People change fuses by hand in the front of a 4.76 kV cabinet while the supply cables behind stay live. A wall must part the two spaces from the floor up. Heights count from the floor, x from mid-width.

- It stands against two steel posts, whose faces run from x ±410 outward. They have M8 threads at x ±427, heights 123, 443 and 763.
- Above it, a second wall begins at height 924. Frame rails at both sides begin at 935.
- A copper earth bar runs through the wall from front to rear. It fills x -400 to -393.6 and is 50.8 mm high about height 180.
- Bar, posts and rails are in place before the wall, which comes in sideways from +x.
- The cabinet is 908 mm wide inside.
- It must still insulate when damp, and if a live lead falls on it.
- 300 a year.

I make this wall of GPO-3 glass-polyester laminate. A loose live lead can lie on it without making it live, and the laminate resists tracking when damp. It is a flat sheet 4.76 mm thick, so routing gives the whole outline and the holes, with no tool to pay for at 300 a year.

The sheet is 888 mm wide. It laps each post by 34 mm and leaves 10 mm to the cabinet's sides. It starts 2 mm above the floor and ends at 923 mm, 1 mm under the next wall. That also keeps it 12 mm below the side rails, so it can be slid in under them.

The earth bar is already there, and a closed hole could not pass over it from the side. The cut-out is therefore a notch, 62 mm deep and 70 high, open at the edge that leads. It leaves about 10 mm above and below the bar.

Six 10 mm holes give the M8 bolts 2 mm of play, for posts that stray in welding. All corners are rounded to 6 mm.

CAD program (build123d, mm):

```python
"""Lower partition. With the upper one it parts the fuses from the line side, which stays live when the switch is open.

Drawn flat: X runs across the cabinet from mid-width, and Y up from the ground under it, which lies 117.04 below the cabinet's floor.
"""

from build123d import *

SHEET = 3.04
PLATE = 4.76
PANEL_HOLE = 10
SKID_H = 76
CHANNEL_H = 38
BASE_TOP = SKID_H + CHANNEL_H
FLOOR = BASE_TOP + SHEET
SEAM_BOLT_X, SEAM_BOLT_ZS = 427, (240, 560, 880, 1160, 1270, 1640, 1930, 2250)
RAIL_HALF = 444
PARTITION_ZS = (FLOOR + 2, 1040, 1330)
PARTITION_BOLT_ZS = SEAM_BOLT_ZS[:5]
GROUND_NOTCH = (62, 70)
GROUND_UP = 180  # an earth cable rises through a gland plate, and bends on a radius of 150 into its lug
GROUND_Z = FLOOR + GROUND_UP
PZ = (0, 0, 1)


def shifted(points, by):
    return [(u + by[0], v + by[1]) for u, v in points]


def both_sides(x, heights):
    return [(side * x, z) for side in (-1, 1) for z in heights]


def at_z(z):
    return Plane.XY.offset(z)


def outline(plane, points, r=0):
    with BuildSketch(plane) as sketch:
        Polygon(*points, align=None)
        if r:
            fillet(sketch.vertices(), r)
    return sketch.sketch


def discs(plane, d, points=((0, 0),)):
    with BuildSketch(plane) as sketch:
        with Locations(*points):
            Circle(d / 2)
    return sketch.sketch


def cut(sketch, depth=20):
    extrude(sketch, depth, both=True, mode=Mode.SUBTRACT)


def holes(plane, d, points=((0, 0),), depth=20):
    cut(discs(plane, d, points), depth)


(foot, seam, _), (w, h) = PARTITION_ZS, GROUND_NOTCH
notch = shifted([(0, h / 2), (w, h / 2), (w, -h / 2), (0, -h / 2)], (-RAIL_HALF, GROUND_Z))
with BuildPart() as part:
    extrude(outline(at_z(0), [(-RAIL_HALF, foot), (RAIL_HALF, foot), (RAIL_HALF, seam), (-RAIL_HALF, seam), *notch], 6), PLATE, PZ)
    holes(at_z(0), PANEL_HOLE, both_sides(SEAM_BOLT_X, PARTITION_BOLT_ZS[:3]))

result = part.part
```
